Front half of a walking toy robot's pelvis, which joins both legs to a turning upper body. 100,000 a year, indoor use. x is from the middle, h above the floor, d forward of the seam.
- Back half: 2.6 mm tapping screws from behind, x ±13.5, h 139.
- Waist journal, vertical at x 0, d 0: flats 9.4 apart on 12 mm, held from turning at h 143.6 to 146.8; its 9.6 mm foot is steadied near h 130. Round it, the upper body's 15 mm hub rests and turns on the top, at h 146.8.
- Two hip plates, x ±15 to ±17, h 121 to 131, reaching d 17. Their 8 mm axle bosses leave sideways at h 126, d 8.5. Between the plates, a 5.7 mm steel axle crosses the inside there.
- Crank discs, 9.3 mm, turn in the sides at h 120, d 0.
- Thighs swing at x ±25, up to h 139.
- Badge, h 119.8 to 138.8, 24.4 wide, on a seat at d 21 (h 129) whose top leans forward 10°; 2.5 mm pegs at h 135 and 124.5, reaching back to d 16.
- Load: 70 N sideways at the head, 103 mm above the top: 7.2 N·m.

The part is mostly a set of seats that must all open toward the seam, so that the two halves close round journal and plates. I mould it in ABS, drawn forward, with a 1.3 mm wall.

The sides are flat at x ±24.5, to clear the thighs, and 2 mm thick, because the axle bosses bear there in slots 8.1 mm high. Sockets with 2.1 mm slots hold the hip plates. The slots run on past the plates, to 1.3 mm from the skin: if they ended with the plates, the sockets would be solid from there to the skin, over 4 mm thick near the top, and would sink on the outside. The axle bosses set the plates' depth. The crank discs get 9.8 mm holes, half in each shell.

A deck 3.2 mm thick grips the journal's flats in a 9.5 mm slot. A shelf 13 mm below it, bored 9.75 mm, steadies its foot, so the journal can't lean on the deck alone. The shelf starts at h 129.2, and clears the hip axle below it by 0.25 mm; from h 129 it would clear it by only 0.05 mm, which the hip plates' play can use up. The whole waist I estimate at 67 N, just short, so it needs a test.

Two bosses take the screws, each tied to the wall by a web, and their tips enter the back half by 1 mm to line up the seam. The badge lies in a recess with its own 1.4 mm floor, and two bosses behind it are bored through for the pegs.

The model, in CadQuery:

```python
"""Pelvis front, as it lies in its mould: x from the middle, y up from the floor (the brief's h), z forward of the seam (its d)."""

import math
import cadquery as cq

WALL = 1.3
RIB = 1.2
GAP = 0.2  # between mouldings that don't bear on each other
DRAFT = 1.0
PIN_DRAFT = 0.7  # in bores, on pegs and on seats
SHUT_DRAFT = 3.2  # on the edges of a window, where core and cavity shut on each other
CORNER_R = 0.8  # inside, where two walls meet
LEAN = math.tan(math.radians(1.5))  # the draft of a skin at its seam
SKIRT = 2.5  # a skin runs on so far past its seam
HIGH = 48  # clear above every skin


def both(corners):
    """A symmetric outline from its right half, listed upward."""
    return [*corners, *[(-x, *rest) for x, *rest in corners[::-1] if x]]


def flipped(corners):
    return [(-x, *rest) for x, *rest in corners[::-1]]


def box(x0, x1, y0, y1, r=0):
    return [(x0, y0, r), (x1, y0, r), (x1, y1, r), (x0, y1, r)]


SIDES = -1, 1
SCREW_PILOT, SCREW_BOSS = 2.15, 5.6
SPIGOT = 1  # the boss enters the tube opposite by SPIGOT
WAIST_Z = 146.8
PELVIS = [  # y, half width, depth, fullness
    (111.3, 13, 10, 0.66), (113, 21.3, 14.3, 0.68), (116.5, 27.3, 17.8, 0.74), (122, 29.8, 20.6, 0.8),
    (131, 30.6, 22.8, 0.8), (137, 31.3, 24.3, 0.78), (141, 32, 26.2, 0.73), (WAIST_Z, 28.3, 24.3, 0.66)]
PELVIS_SIDE, BELT_Z = 24.5, 139.4
HIP_WALL = 2  # the pelvis's sides bear the axles
CODPIECE, CODPIECE_H = both([(9.5, 113.6, 4), (19.6, 141, 3)]), 1.5
CROTCH, CROTCH_H = both([(9, 108), (10.6, 116.5)]), 0.9  # the codpiece runs on under the pelvis
BADGE = both([(0, 119.6, 2), (7.8, 123.6, 3), (13.2, 137.8, 2.5), (0, 139, 50)])
BADGE_SEAT = cq.Plane((0, 129, 21), (1, 0, 0), (0, -0.18, 1))
BADGE_PEGS, BADGE_PEG_D, BADGE_PEG_TIP = [(0, 135), (0, 124.5)], 2.5, 16
PELVIS_SCREWS = [(s * 13.5, 139) for s in SIDES]
HIP_Z = 126
PIVOTS = 8.5
CRANK_Z, THROW = 120, 2.25
RUN = 0.25
HIP_PLATE_X = 15
HIP_PLATE_T = 2
HIP_TONGUE = (17, 121, 131)
SHOULDER_D = 8
JOURNAL_D = 12
JOURNAL_FLATS = 9.4
JOURNAL_NOSE = 9.6
JOURNAL_SHELF_Z = 129.2  # clear above the hip axle, with the hip plates' play
DECK_T = 3.2
CRANK_PIN_D = 4.6
CRANK_D = 2 * THROW + CRANK_PIN_D + GAP


def between(keys, rows, at):
    k = min(max(sum(key <= at for key in keys), 1), len(keys) - 1)
    t = (at - keys[k - 1]) / (keys[k] - keys[k - 1])
    return [a + (b - a) * t for a, b in zip(rows[k - 1], rows[k])]


def runs(rows):
    """The distance along a skin to each of its rows."""
    run = [0]
    for a, b in zip(rows, rows[1:]):
        run.append(run[-1] + math.hypot(b[0] - a[0], max(abs(v - u) for u, v in zip(a[1:3], b[1:3]))))
    return run


def faired(rows):
    """Close rows on curves that pass through the given ones and never overshoot them."""
    run = runs(rows)
    steps = [b - a for a, b in zip(run, run[1:])]
    rates = [[(v - u) / h for u, v in zip(a, b)] for a, b, h in zip(rows, rows[1:], steps)]
    slopes = [rates[0], *([2 * p * q / (p + q) if p * q > 0 else 0 for p, q in zip(a, b)] for a, b in zip(rates, rates[1:])), rates[-1]]
    fine = []
    for k, h in enumerate(steps):
        for t in (i / 12 for i in range(12)):
            weights = ((1 + 2 * t) * (1 - t) ** 2, t * (1 - t) ** 2 * h, t * t * (3 - 2 * t), t * t * (t - 1) * h)
            fine.append([sum(w * v for w, v in zip(weights, column)) for column in zip(rows[k], slopes[k], rows[k + 1], slopes[k + 1])])
    return [*fine, list(rows[-1])]


def inset_rows(rows, inset):
    """The rows of the surface that lies so far inside the given one (outside, if negative)."""
    heights, moved = [r[0] for r in rows], []
    low, high, pick = heights[0], heights[-1], min if inset > 0 else max
    for y, *_, full in rows:
        y += inset * (1 - 2 * (y - low) / (high - low))
        levels = [min(max(y + inset * math.sin(math.radians(a)), low), high) for a in range(-90, 91, 6)]
        near = [(between(heights, rows, v), math.copysign(math.sqrt(max(inset ** 2 - (v - y) ** 2, 0)), inset)) for v in levels]
        moved.append([y, pick(r[1] - c for r, c in near), pick(r[2] - c for r, c in near), full])
    return moved


def half_oval(y, half, depth, full, tilt):
    """One section of a skin; it leans in from the seam, and tilts along y."""
    foot = 0.3
    rise, reach, lead = 3 * full * (depth + foot), 3 * full * half, 20 * SKIRT
    points = [(half + LEAN * SKIRT, -SKIRT), (half, -foot), (0, depth), (-half, -foot), (-half - LEAN * SKIRT, -SKIRT)]
    ways = [(-lead * LEAN, lead), (-rise * LEAN, rise), (-reach, 0), (-rise * LEAN, -rise), (-lead * LEAN, -lead)]
    points = [cq.Vector(x, y + tilt * z, z) for x, z in points]
    arch = cq.Edge.makeSpline(points, tangents=[cq.Vector(x, tilt * z, z) for x, z in ways], parameters=[0, 0.04, 1.04, 2.04, 2.08], scale=False)
    return cq.Wire.assembleEdges([arch, cq.Edge.makeLine(points[-1], points[0])])


def skin(inset=0.0):
    """The half body of the pelvis, or the one that lies so far inside it."""
    fine = inset_rows(faired(PELVIS), inset) if inset else faired(PELVIS)
    run, count = runs(fine), 22
    sections = []
    for i in range(count):
        row = between(run, fine, run[-1] * i / (count - 1))
        up = (row[0] - fine[0][0]) / (fine[-1][0] - fine[0][0])
        sections.append(half_oval(*row, math.tan(math.radians(PIN_DRAFT)) * (1 - 2 * up)))
    return cq.Workplane(obj=cq.Solid.makeLoft(sections))


def outline(corners, grow=0.0, z=0.0):
    """The wire round corners (x, y, radius), listed anticlockwise, grown all round."""
    points = [cq.Vector(c[0], c[1], z) for c in corners]
    arcs = []
    for k, (corner, p) in enumerate(zip(corners, points)):
        into, out = (p - points[k - 1]).normalized(), (points[(k + 1) % len(points)] - p).normalized()
        turn = math.atan2(into.cross(out).z, into.dot(out))
        outward = cq.Vector(into.y + out.y, -into.x - out.x, 0).normalized()
        p = p + outward * (grow / math.cos(turn / 2))
        radius = max(corner[2] + math.copysign(1, turn) * grow, 0.3) if len(corner) > 2 and corner[2] else 0
        back = radius * math.tan(abs(turn) / 2)
        arcs.append((p - into * back, p - outward * math.copysign(radius / math.cos(turn / 2) - radius, turn), p + out * back))
    edges = []
    for (start, middle, end), following in zip(arcs, [*arcs[1:], arcs[0]]):
        if (end - start).Length:
            edges.append(cq.Edge.makeThreePointArc(start, middle, end))
        edges.append(cq.Edge.makeLine(end, following[0]))
    return cq.Wire.assembleEdges(edges)


def prism(corners, z0=-2 * SKIRT, z1=HIGH, draft=DRAFT, grow=0.0, level=0.0):
    """An outline drawn from z0 to z1. It has its size at z = level, and narrows upward (widens, with a negative draft)."""
    wires = [outline(corners, grow - (z - level) * math.tan(math.radians(draft)), z) for z in (z0, z1)]
    return cq.Workplane(obj=cq.Solid.makeLoft(wires, True))


def cone(at, d, z0, z1, draft=PIN_DRAFT):
    """A round boss or bore that is d across at z0, and narrows toward z1 (widens, with a negative draft)."""
    plane = cq.Plane((at[0], at[1], z0), (0.6, 0.8, 0), (0, 0, 1))
    tip = d / 2 - (z1 - z0) * math.tan(math.radians(draft))
    return cq.Workplane(obj=cq.Solid.makeCone(d / 2, tip, z1 - z0).moved(cq.Location(plane)))


def rod(origin, way, d, length):
    """A plain cylinder that lies level."""
    return cq.Workplane(cq.Plane(origin, (0, 0, -1), (*way, 0))).circle(d / 2).extrude(length)


def spot(face, x, y):
    """Where a line of sight from above meets a face: the point, and the normal there."""
    z = 30
    for _ in range(8):  # down from tangent plane to tangent plane
        normal, near = face.normalAt(*face.paramAt(cq.Vector(x, y, z)))
        z = near.z - (normal.x * (x - near.x) + normal.y * (y - near.y)) / normal.z
    return cq.Vector(x, y, z), normal


def bevel(body, corners, lift, width):
    """A column on an outline, that narrows by width while it rises by lift above the skin."""
    face, rings = max(body.faces().vals(), key=lambda f: f.Area()), [[], [], [], []]
    for edge in outline(corners).Edges():
        count, columns = max(round(edge.Length() / 7), 3), []
        for t in (i / count for i in range(count + 1)):
            p, way = edge.positionAt(t), edge.tangentAt(t)
            on, normal = spot(face, p.x, p.y)
            inward = normal.cross(way).normalized() * width
            foot, top = (on + (normal * lift + inward) * share for share in (-0.3, 1.25))
            taper = cq.Vector(-way.y, way.x, 0) * (LEAN / 2)
            columns.append((cq.Vector(foot.x, foot.y, 1) - taper * (foot.z - 1), foot, top, cq.Vector(top.x, top.y, HIGH) + taper * (HIGH - top.z)))
        for edges, points in zip(rings, zip(*columns)):
            edges.append(cq.Edge.makeSpline(list(points), parameters=[float(i) for i in range(count + 1)]))
    return cq.Workplane(obj=cq.Solid.makeLoft([cq.Wire.assembleEdges(edges) for edges in rings], True))


def rib(corners, tip=0.0):
    """A rib or shelf that stands from the wall down to its tip."""
    return prism(corners, tip, HIGH, -PIN_DRAFT, level=tip)


def window(corners, depth, level):
    """A notch in an outer wall, where the cavity shuts on the core. It has its size at level."""
    return prism(corners, -1, depth, SHUT_DRAFT, level=level)


def port(origin, side, d, length):
    """A round way out through a side wall; the cavity shuts on its far end, which leans."""
    x, y, z = origin
    end = cq.Plane((x + side * length, y, z), (0, 1, 0), (side, 0, math.tan(math.radians(SHUT_DRAFT))))
    beyond = cq.Workplane(end).box(40, 40, 20, centered=(True, True, False))
    return rod(origin, (side, 0), d, length + 1).cut(beyond)


def hip_facets(inset=0.0):
    facet = box(PELVIS_SIDE, PELVIS_SIDE + 14, 100, BELT_Z)
    return [prism(corners, draft=-PIN_DRAFT, grow=inset) for corners in (facet, flipped(facet))]


def under_badge(offset=0.0):
    """All that lies behind the sloping floor of the badge's recess."""
    return cq.Workplane(BADGE_SEAT).workplane(offset=offset - 40).box(120, 120, 40, centered=(True, True, False))


def pelvis_outside():
    body = skin()
    codpiece = skin(-CODPIECE_H).intersect(bevel(body, CODPIECE, CODPIECE_H, 1.8))
    part = body.union(skin(-CROTCH_H).intersect(prism(CROTCH))).union(codpiece)
    part = part.cut(prism(BADGE, 0, draft=-DRAFT, grow=0.12, level=21).cut(under_badge()))
    for at in BADGE_PEGS:
        part = part.cut(cone(at, BADGE_PEG_D + 0.08, BADGE_PEG_TIP - 1, HIGH, -0.6))
    for facet in hip_facets():
        part = part.cut(facet)
    return part


def walls_meet(edge):
    bounds = edge.BoundingBox()
    return bounds.zmax > 0 and bounds.xlen + bounds.ylen > HIP_WALL


def pelvis_inside():
    inner = skin(WALL)
    room = inner
    for facet in hip_facets(HIP_WALL):
        room = room.cut(facet)
    room = room.edges().filter(walls_meet).fillet(CORNER_R)

    reach, low, high = HIP_TONGUE
    slot = box(HIP_PLATE_X - 0.05, HIP_PLATE_X + HIP_PLATE_T + 0.05, low - 0.05, high + 0.05)
    socket = box(HIP_PLATE_X - 1.4, HIP_PLATE_X + HIP_PLATE_T + 1.4, low - 1.4, high + 1.4)
    seat = SHOULDER_D / 2 + 0.05
    hip_way = box(PELVIS_SIDE - 4, PELVIS_SIDE + 1, HIP_Z - seat, HIP_Z + seat)  # bears on the hip plate's bosses

    # the room, with all that lies behind the seam
    part = room.union(cq.Workplane("XY").box(220, 220, HIGH, centered=(True, True, False)).translate((0, 129, -HIGH)))
    part = part.cut(rib(box(-8.5, 8.5, WAIST_Z - DECK_T, WAIST_Z + 2)))
    part = part.cut(rib(box(-8, 8, JOURNAL_SHELF_Z, JOURNAL_SHELF_Z + 1.5)))
    flat_edge = math.sqrt(JOURNAL_D ** 2 - JOURNAL_FLATS ** 2) / 2  # where the journal's flats bear
    part = part.union(window(box(-JOURNAL_FLATS / 2 - 0.05, JOURNAL_FLATS / 2 + 0.05, WAIST_Z - 5, WAIST_Z + 1), JOURNAL_D / 2 + 0.05, flat_edge))
    part = part.union(rod((0, JOURNAL_SHELF_Z - 1, 0), (0, 1), JOURNAL_NOSE + 0.15, 4))

    for s, turn in ((1, list), (-1, flipped)):
        part = part.cut(rib(turn(socket), PIVOTS + seat + GAP))
        part = part.union(inner.intersect(prism(turn(slot), -1, draft=PIN_DRAFT, level=reach)))  # past the plate, so that no thick block is left to sink
        part = part.union(window(turn(hip_way), PIVOTS + seat, PIVOTS))
        part = part.union(port((s * (PELVIS_SIDE - 4), CRANK_Z, 0), s, CRANK_D + 2 * RUN, 5))

    part = part.cut(prism(BADGE, 10, draft=-DRAFT, grow=1.3, level=19).cut(under_badge(-1.4)))
    for at in BADGE_PEGS:
        part = part.cut(cone(at, 5, BADGE_PEG_TIP, HIGH, -DRAFT))

    # screw bosses, each tied to the wall above it by a web
    for x, y in PELVIS_SCREWS:
        web = box(x - RIB / 2, x + RIB / 2, y - RIB / 2, y + 9 + RIB / 2, 0.45 * RIB)
        part = part.cut(cone((x, y), SCREW_BOSS, -SPIGOT, HIGH, -PIN_DRAFT)).cut(rib(web, 1))
    for at in PELVIS_SCREWS:
        part = part.union(cone(at, SCREW_PILOT + 0.02, -SPIGOT - 1, -SPIGOT + 9 * SCREW_PILOT, 0.6))
    return part


result = pelvis_outside().cut(pelvis_inside())
```
